A door-mounted air conditioner has no separate frame, so its right wall also carries load. Places are (y, height) in mm: y from mid-depth toward the weather, height from the bottom of the 750 mm case.

- Base and roof flanges lie inside, 222.7 from the unit's middle, with holes at y -55, -11 and 70, 9 from each end.
- The rear panel's return passes outside, 224.2 from the middle.
- Front and rear gaskets need flat faces at y ±98.2. Base and roof continue these up to 203.5 from the middle. M4 rivet nuts (6 mm bodies) sit 214.5 from the middle, at heights 52, 375 and 680.
- A partition is fixed inside at (-41.5, 64), (-7.5, 330.4), (23.1, 523) and (50.1, 693.9), each up to 0.4 out.
- A mounting angle outside, at (-79, 77), (-83, 120), (-79, 375), (-83, 630) and (-79, 673), takes 441 N vertically.
- Outdoors, -40 to 55 °C; 4,000 a year.

One folded channel can be wall, frame member and gasket face together. I punch and bend it from 0.8 mm galvanised steel, then powder-coat it for the weather, with the 3.3 and 6 mm holes masked. A coat of 0.06 mm all round would leave only 3.18 mm for a 3.2 mm rivet, and the rivets must touch bare metal, because they earth base, roof and mounting angle.

The gauge follows from the room. Between the pans' flanges and the rear panel's return there is 1.5 mm, and 0.8 mm sheet leaves 0.7 mm for paint and bend scatter. It is strong enough: 441 N over five rivets is 88 N each, and 88 / (3.2 x 0.8) = 34 MPa of bearing pressure, which is little for steel.

The channel is 750 mm long and 196.4 mm deep, so that its lips form the faces at y ±98.2. They are 19.5 mm wide and end 0.5 mm from the faces of base and roof, so the gasket runs on almost unbroken.

Rivet holes are 3.3 mm, but the four for the partition are 4.2 mm, and 4.08 mm once coated. A 3.2 mm rivet then has 0.44 mm of play each way, which just covers the partition's 0.4 mm.

The model, in CadQuery:

```python
"""Right side, about the middle of its outer face: x = 0 lies 223.5 from the unit's middle, and z = 0 at height 375."""

import math

import cadquery as cq

WIDTH, HEIGHT, DEPTH = 450, 750, 200  # over all that passes the door's cut-out, the rear panel's returns too
BOTTOM = 35  # the case's underside; PANEL_SCREW_Z, KNEE_Z and SHELF_Z are 35 more than heights from there
TOP, MID = BOTTOM + HEIGHT, BOTTOM + HEIGHT / 2
T = 0.8
LIP, TAB = 19.5, 18  # return lips of the case; flanges of the inner sheets
EDGE = 9  # from the body's edges to screws and rivets
NUT_HEAD_T = 1
FRONT, REAR = -DEPTH / 2, DEPTH / 2
LIP_Y, REAR_LIP_Y = FRONT + T + NUT_HEAD_T, REAR - T - NUT_HEAD_T
PANEL_SCREW_Z = (87, MID, 715)
PAN_RIVET_Y = (-55, -11, 70)
RIVET_HOLE = 3.3
RIVET_WIDE = 4.2
NUT_HOLE = 6
FLANGE_RIVET_Y = -79
FLANGE_RIVETS = [(FLANGE_RIVET_Y, -298), (-83, -255), (FLANGE_RIVET_Y, 0), (-83, 255), (FLANGE_RIVET_Y, 298)]
LEAN, KNEE_Y, KNEE_Z = math.radians(9), -19, 350
WALL_RIVETS = (17, 212, 385)
SHELF_Z = 108
SHELF_RIVET_Y = -41.5


def on_wall(along, behind):
    """The y and z of a place behind the partition's cold face, up its leaning part."""
    return (
        KNEE_Y + along * math.sin(LEAN) + behind * math.cos(LEAN),
        KNEE_Z + along * math.cos(LEAN) - behind * math.sin(LEAN),
    )


SIDE_NUTS = [(-EDGE, z - MID) for z in PANEL_SCREW_Z]
PAN_RIVETS = [(y, z - MID) for z in (BOTTOM + EDGE, TOP - EDGE) for y in PAN_RIVET_Y]
WALL_RIVET_AT = [on_wall(along, TAB / 2) for along in WALL_RIVETS] + [(SHELF_RIVET_Y, SHELF_Z - TAB / 2)]
WALL_SIDE_RIVETS = [(y, z - MID) for y, z in WALL_RIVET_AT]

lip_to_lip = REAR_LIP_Y - LIP_Y
inside = (
    cq.Workplane("XY", origin=(-LIP, 0, 0))
    .box(LIP - T, lip_to_lip - 2 * T, HEIGHT, centered=(False, True, True))
    .edges("|Z and >X")
    .fillet(T)
)

side = (
    cq.Workplane("XY", origin=(-LIP, 0, 0))
    .box(LIP, lip_to_lip, HEIGHT, centered=(False, True, True))
    .edges("|Z and >X")
    .fillet(2 * T)
    .cut(inside)
)

# rivet holes in the wall
side = (
    side.copyWorkplane(cq.Workplane("YZ"))
    .pushPoints(PAN_RIVETS + FLANGE_RIVETS)
    .circle(RIVET_HOLE / 2)
    .cutBlind(-2 * T)
    .copyWorkplane(cq.Workplane("YZ"))
    .pushPoints(WALL_SIDE_RIVETS)
    .circle(RIVET_WIDE / 2)
    .cutBlind(-2 * T)
)

# nut holes through both lips
side = (
    side.copyWorkplane(cq.Workplane("XZ", origin=(0, REAR, 0)))
    .pushPoints(SIDE_NUTS)
    .circle(NUT_HOLE / 2)
    .cutBlind(DEPTH)
)

result = side
```
